Design the pin support for the shoulder and elbow of a hydraulic foundry arm. It is welded into plates 50 mm thick in all and holds a 90 mm pin that does not turn, with up to 150 kN across the bore. On the inner side, a moving link's bronze flange, 120 mm across, runs against it, surrounded by a dust seal reaching 132 mm. The raw plates must stay clear of that link, which is slid in sideways during assembly. On the outer side a cap is held by six M10 screws on a 116 mm circle and keeps the pin from turning. Sand is everywhere. The yearly need is 80.

This is a turned S355 ring: it welds readily to the plates, and the bore can be finished in line with its mate after welding. It is 60 mm long, so 5 mm stands out on each side of the 50 mm of plate. Only these small faces need facing, not the plate.

The outside is 140 mm. A slope of 4 × 2 mm round the inner end leads the link and its seal in, and leaves a flat face 132 mm across, just enough for the seal.

The load gives 150,000 / (90 × 58) = 29 MPa in the bore, low for a joint that does not slide. Six M10 threads, 22 mm deep, sit midway in the ring's wall, with 8 mm of steel toward the bore and 7 mm toward the rim.

The part in CadQuery (millimetres):

```python
"""Main boss."""

import cadquery as cq

PITCH = {6: 1, 8: 1.25, 10: 1.5, 12: 1.75, 16: 2, 20: 2.5}

d = 90  # pin diameter
boss = 140  # boss diameter
LEAD_IN = 1
EDGE_BREAK = 0.5  # on the cut edges that a hand meets; small pieces are tumbled instead
RIM = (4, 2)
CAP_SCREW = 10
CAP_TAP = 22
MAIN_BOSS = 60

length = MAIN_BOSS
r = boss / 2

# Half a section, (r, z), to revolve about z.
section = [
    (r - RIM[0], 0),
    (r, RIM[1]),
    (r, length - EDGE_BREAK),
    (r - EDGE_BREAK, length),
    # The side of the bore with its lead-ins, from the top down.
    (d / 2 + LEAD_IN, length),
    (d / 2, length - LEAD_IN),
    (d / 2, LEAD_IN),
    (d / 2 + LEAD_IN, 0),
]
piece = cq.Workplane("XZ").polyline(section).close().revolve(360, (0, 0), (0, 1))

# Six screws, under a cap that takes the drag of two links.
# A blind thread has its core hole three pitches deeper.
piece = (
    piece.copyWorkplane(cq.Workplane("XY", origin=(0, 0, length)))
    .polarArray(58, 30, 360, 6)
    .hole(CAP_SCREW, CAP_TAP)
    .copyWorkplane(cq.Workplane("XY", origin=(0, 0, length)))
    .polarArray(58, 30, 360, 6)
    .hole(CAP_SCREW - PITCH[CAP_SCREW], CAP_TAP + 3 * PITCH[CAP_SCREW])
)

result = piece
```
